We need the arm that turns a servo's output into push and pull on a linkage.

It sits on a steel spline of 25 teeth, 5.9 mm across the tips and 5.3 at the roots. With the spline's tip as zero, the servo's case begins 4.3 mm below. An M3 × 6 screw holds the arm, in a thread 6 mm deep from the tip; its head is 4.8 across and 1.4 high. Nothing may stand more than 8 mm above the tip.

The servo stalls at 1.99 N·m, and the linkage may be jammed on the outermost hole when it does. That hole must be at least 19 mm from the axis. Users want a choice of throws, for 1.2 mm linkage wire. They take the arm off and refit it in other positions, so there should be no looseness on the spline.

100,000 a year, outdoors, −10 to 55 °C.

Moulding forms the 25-tooth socket at no extra work, and PA6-GF30 has the strength for it.

The socket is 3.4 deep and 0.04 tight, a push fit without play, with a coned mouth to start it. At stall the spline carries 1.99 / 0.0028 = 710 N. Spread over 25 teeth, 0.3 high and 2.6 long, that is about 36 MPa. The hub ends 0.9 clear of the case.

Four 1.5 mm holes, 3 mm apart, end at 21.4 mm. There stall gives 93 N. The arm is 2.1 thick and tapers toward the tip, as the bending moment does. Where the thicker pad round the hub ends, it is 11.6 wide: 93 × 13.5 / 46.8 mm³ = 27 MPa.

The screw clamps a 1 mm web over the spline's tip, which leaves 5 mm of thread engaged. Its head sits in a well, below the arm's top at 2.9 mm, and stays clear of the linkage.

CAD program (CadQuery, mm):

```python
"""Horn."""

from math import asin, cos, pi, sin
import cadquery as cq

EDGE_R = 0.25
SPLINE_TEETH = 25
SPLINE_ROOT = 5.3
SPLINE_D = 5.9
HORN_R, HORN_TIP_R, HORN_REACH, HORN_T, HORN_ARM_Z = 6.85, 3.8, 21.4, 2.1, -0.2  # heights count from the spline's tip
HORN_PAD_H, HORN_PAD_TO, HORN_HUB_D, HORN_SOCKET = 1, 7.9, 10, 3.4
HORN_WEB, HORN_WELL_D, HORN_MOUTH_D, HORN_CLEAR = 1, 6.6, 8.5, 3.2
HORN_HOLE, HORN_HOLES, HORN_HOLE_PITCH, SPLINE_TIGHT = 1.5, 4, 3, 0.04


def level(z):
    return cq.Workplane("XY", origin=(0, 0, z))


def spline_points(play=0):
    """Corners of the output spline's outline, the first tooth on +X."""
    flanks = ((-0.42, SPLINE_ROOT), (-0.12, SPLINE_D), (0.12, SPLINE_D), (0.42, SPLINE_ROOT))
    return [((d + play) / 2 * cos(a := 2 * pi * (k + share) / SPLINE_TEETH), (d + play) / 2 * sin(a)) for k in range(SPLINE_TEETH) for share, d in flanks]


def spline(z, play=0):
    return level(z).polyline(spline_points(play)).close()


def horn_outline(z, to=None):
    """Outline of the horn's tapered arm at height z, cut off at x = to."""
    lean = asin((HORN_R - HORN_TIP_R) / HORN_REACH)
    root, tip = (HORN_R * sin(lean), HORN_R * cos(lean)), (HORN_REACH + HORN_TIP_R * sin(lean), HORN_TIP_R * cos(lean))
    outline = level(z).moveTo(*root).threePointArc((-HORN_R, 0), (root[0], -root[1]))
    if to:
        y = (HORN_R - to * sin(lean)) / cos(lean)
        return outline.lineTo(to, -y).lineTo(to, y).close()
    return outline.lineTo(tip[0], -tip[1]).threePointArc((HORN_REACH + HORN_TIP_R, 0), tip).close()


def make_horn():
    arm_top = HORN_ARM_Z + HORN_T
    top = arm_top + HORN_PAD_H
    horn = horn_outline(HORN_ARM_Z).extrude(HORN_T).faces(">Z").edges().fillet(EDGE_R)
    horn = horn.union(horn_outline(HORN_ARM_Z, HORN_PAD_TO).extrude(HORN_T))
    horn = horn.union(horn_outline(arm_top, HORN_PAD_TO).extrude(HORN_PAD_H, taper=45))
    hub = cq.Solid.makeCone(HORN_HUB_D / 2 - 0.05, HORN_HUB_D / 2, HORN_SOCKET + HORN_ARM_Z, pnt=cq.Vector(0, 0, -HORN_SOCKET))
    horn = horn.union(cq.Workplane(obj=hub))
    holes = (
        level(HORN_ARM_Z)
        .pushPoints([(HORN_REACH - k * HORN_HOLE_PITCH, 0) for k in range(HORN_HOLES)])
        .circle(HORN_HOLE / 2)
        .extrude(HORN_T)
    )
    horn = horn.cut(holes)
    # well for the screw's head
    well = (
        cq.Workplane("XZ")
        .polyline([(0, 0), (HORN_CLEAR / 2, 0), (HORN_CLEAR / 2, HORN_WEB), (HORN_WELL_D / 2 - 0.05, HORN_WEB),
                   (HORN_WELL_D / 2, top - HORN_PAD_H), (HORN_MOUTH_D / 2, top), (0, top)])
        .close()
        .revolve(360, (0, 0, 0), (0, 1, 0))
    )
    horn = horn.cut(well)
    # socket for the 25T spline, a push fit
    horn = horn.cut(spline(-HORN_SOCKET, -SPLINE_TIGHT).extrude(HORN_SOCKET))
    lead_in = cq.Solid.makeCone(SPLINE_D / 2 + 0.15, SPLINE_D / 2 - 0.55, 0.7, pnt=cq.Vector(0, 0, -HORN_SOCKET))
    return horn.cut(cq.Workplane(obj=lead_in))


result = make_horn()
```
